Needed: a cover for an input board that hangs in a robot tool among oily pins. Technicians want to look at the board without opening it. Datum: middle of the board's top face, z up, in mm.

- Board: 106 x 40 x 1.6, with components up to 7.5 high.
- Screws: M3 x 16 from above, through the board's holes at (-34, 0), (-10, -7), (-10, 7) and (19, 0), into threads that begin at z -1.6. The board may be clamped within 4 of these centres.
- A 4 mm bus cable leaves under each short end, at y -3, centred at z -4.6.
- A cable comb reaches to y -24.1, below z -3.6. A plate lies at z 20.9.
- The tray that carries the board runs out under its long sides, with its top at z -5.6. On their screws the tray can shift 0.25 and the comb 0.2.
- The board goes in and comes out from below, with its cover on and its plugs pulled.
- Drips must run off past the board's edge.
- Shaking at up to 2 g.
- 20 a year.

Twenty a year don't pay for an injection mould, so the cover is milled from solid polycarbonate. It is tough enough for shaking. The cutter leaves it matt, so the roof must be polished inside and out to show the board. It should be tried with the plant's oil, which may craze it.

Outside it measures 114 x 46.5 mm, which leaves 0.85 mm to the comb. The cover can shift 0.2 mm on its screws, and tray and comb 0.45 mm more on theirs, 0.65 mm in all. A cover 48 mm wide would have only 0.1 mm there, and could clash with the comb. Walls of 2.5 mm leave 1.5 mm at the board's ends and 0.75 mm along its long sides. The skirt hangs 5.2 mm below the board's top, so drips fall clear of the edge. At the end windows the wall stops level with the board's top, and drips fall onto the cable, 1.5 mm or more outside the edge. The roof is 2 mm thick with 8.9 mm of height under it.

Four posts of 7.5 mm stand on the board round the screws. They carry the clamping force straight down, so the roof isn't bent. From the top at z 10.9, an M3 x 16 screw reaches 3.5 mm into its thread. A window 14 mm wide in each end, open below, lets the bus cable out. The cover can't lift off in the tool, since the plate leaves 10 mm above it and the screws are 16 mm long. It comes off once the board is out.

The model, in build123d:

```python
"""Board cover. Its origin lies on the board's top, where the posts bear."""

from build123d import *

LOW = (Align.CENTER, Align.CENTER, Align.MIN)
HIGH = (Align.CENTER, Align.CENTER, Align.MAX)
CLEAR = {2.5: 2.9, 3: 3.4, 4: 4.5, 6: 6.6}  # clearance holes, ISO 273 medium
COVER_L, COVER_W, COVER_TOP, COVER_WALL, COVER_ROOF, COVER_SKIRT, COVER_R = 114, 46.5, 10.9, 2.5, 2, 5.2, 3.5
POSTS, POST_D, COVER_CHAMFER = [(-34, 0), (-10, -7), (-10, 7), (19, 0)], 7.5, 0.5
BUS_SOCKET_Y = -3
END_WINDOW_L = 14

with BuildPart() as cover:
    with BuildSketch(Plane.XY.offset(COVER_TOP)):
        RectangleRounded(COVER_L, COVER_W, COVER_R)
    extrude(amount=-COVER_TOP - COVER_SKIRT)
    chamfer(cover.edges().group_by(Axis.Z)[-1], COVER_CHAMFER)
    with BuildSketch(Plane.XY.offset(COVER_TOP - COVER_ROOF)):
        RectangleRounded(COVER_L - 2 * COVER_WALL, COVER_W - 2 * COVER_WALL, COVER_R)
    extrude(amount=-COVER_TOP - COVER_SKIRT, mode=Mode.SUBTRACT)
    with Locations((0, BUS_SOCKET_Y, 0)):  # windows for the bus plugs
        Box(COVER_L, END_WINDOW_L, COVER_SKIRT, align=HIGH, mode=Mode.SUBTRACT)
    with Locations(POSTS):
        Cylinder(POST_D / 2, COVER_TOP - COVER_ROOF, align=LOW)
    with Locations([(x, y, COVER_TOP) for x, y in POSTS]):
        Hole(CLEAR[3] / 2)

result = cover.part
```
